Two parallel beams join the nose box and tail box of a 66 kg spraying drone, and the tank hangs between them; 2,000 are needed a year, and one part should serve left and right. Measured from the beam's middle, each box takes it from 100 mm outward, in a pocket 20.4 mm wide and 40.2 mm high, ending no sooner than 165 mm, and holds it by M6 bolts from below at 112 and 154 mm, which screw into a tapped steel bar, 56 x 15 x 6 mm, laid in the beam's end; at the nose end a cover screw also needs a 6 mm hole for a rivet nut on top, at 114 mm and 3 mm outboard of the centre line. At peak thrust it bends by up to 235 N m at mid-length and 193 N m at the inner bolts, in spray and wash water, while up to seven leads, four of them 5 mm thick, must pass from box to box under cover.

The pocket and the leads both point to a closed hollow section, so I take stock aluminium box, 20 x 40 x 2 mm, standing upright. Its modulus is 2,220 mm³, so 235 N m give 106 MPa at mid-length. At the inner bolts the holes in top and bottom, with the countersink on top, bring the modulus down to about 1,720 mm³, and 193 N m give 112 MPa there. 6063-T6 carries both. The bore of 16 x 36 mm takes the leads; between the tapped bar and the rivet nut about 16 x 22 mm of it are left, still enough for all seven.

I saw it to 340 mm, which leaves 16 mm beyond the outer bolt. The bottom wall gets four 6.6 mm holes, the top wall two of 6 mm. Only one top hole is used, but with one at each end, both 3 mm to the same side, the rail can be turned round to fit left or right. The holes are drilled in a jig through one wall only. In a plain hole the head of the countersunk rivet nut would stand about 1.5 mm proud and hold the cover up by as much, so both top holes get a 90° countersink 9 mm across, which goes 1.5 mm deep into the 2 mm wall. Anodising protects the rail from the spray.

The model, in build123d:

```python
"""Rail."""

from functools import cache
from build123d import *

RAIL_Y, RAIL_W, RAIL_H, RAIL_WALL, RAIL_END = 148, 20, 40, 2, 170
RAIL_BOLTS = (112, 154)
RAIL_HOLE = 6.6
COVER_WELL = (-114, 151)
RIVET_NUT = (6, 4, 9)  # M4, countersunk: body, thread, length
RIVET_HEAD = 9  # across its 90 degree countersink
ADD = Mode.ADD
CUT = Mode.SUBTRACT
SIDES = (-1, 1)


def outline(points, plane=Plane.XY, corner=0, grow=0):
    """A sketch through points, with rounded corners if asked."""
    area = sum(a[0] * b[1] - b[0] * a[1] for a, b in zip(points, points[1:] + points[:1]))
    with BuildSketch(plane) as sketch:
        Polygon(*(points if area > 0 else points[::-1]), align=None)
        if grow:
            offset(amount=grow, kind=Kind.INTERSECTION)
        if corner:
            fillet(sketch.vertices(), corner)
    return sketch.sketch


def spin(profile, axis=Axis.Z, mode=ADD):
    """Revolves a profile of (radius, distance along the axis)."""
    across = Plane(axis.position, z_dir=axis.direction)
    revolve(outline(profile, Plane(axis.position, x_dir=across.x_dir, z_dir=-across.y_dir)), axis, mode=mode)


def rod(start, end, d, d_end=None, mode=ADD):
    """A cylinder or cone between two points."""
    run = Vector(end) - Vector(start)
    spin([(0, 0), (d / 2, 0), ((d_end or d) / 2, run.length), (0, run.length)], Axis(start, run), mode)


def hole(start, end, d, d_end=None):
    rod(start, end, d, d_end, CUT)


def rail_holes():
    """Start, end and diameter: for the bolts in its bottom wall, and for a rivet nut in its top wall."""
    top, y = RAIL_H / 2, COVER_WELL[1] - RAIL_Y
    bolts = [((fore * x, 0, -top), (fore * x, 0, RAIL_WALL - top), RAIL_HOLE) for fore in SIDES for x in RAIL_BOLTS]
    return bolts + [((fore * COVER_WELL[0], y, top), (fore * COVER_WELL[0], y, top - RAIL_WALL), RIVET_NUT[0]) for fore in SIDES]


@cache
def make_rail():
    with BuildPart() as rail:
        with BuildSketch(Plane.YZ):
            Rectangle(RAIL_W, RAIL_H)
            Rectangle(RAIL_W - 2 * RAIL_WALL, RAIL_H - 2 * RAIL_WALL, mode=CUT)
        extrude(amount=RAIL_END, both=True)
        for start, end, d in rail_holes():
            hole(start, end, d)
        for start, end, _ in rail_holes()[-2:]:  # countersinks, so that the rivet nut's head lies flush
            hole(start, end, RIVET_HEAD, RIVET_HEAD - 2 * RAIL_WALL)
    return rail.part


result = make_rail()
```
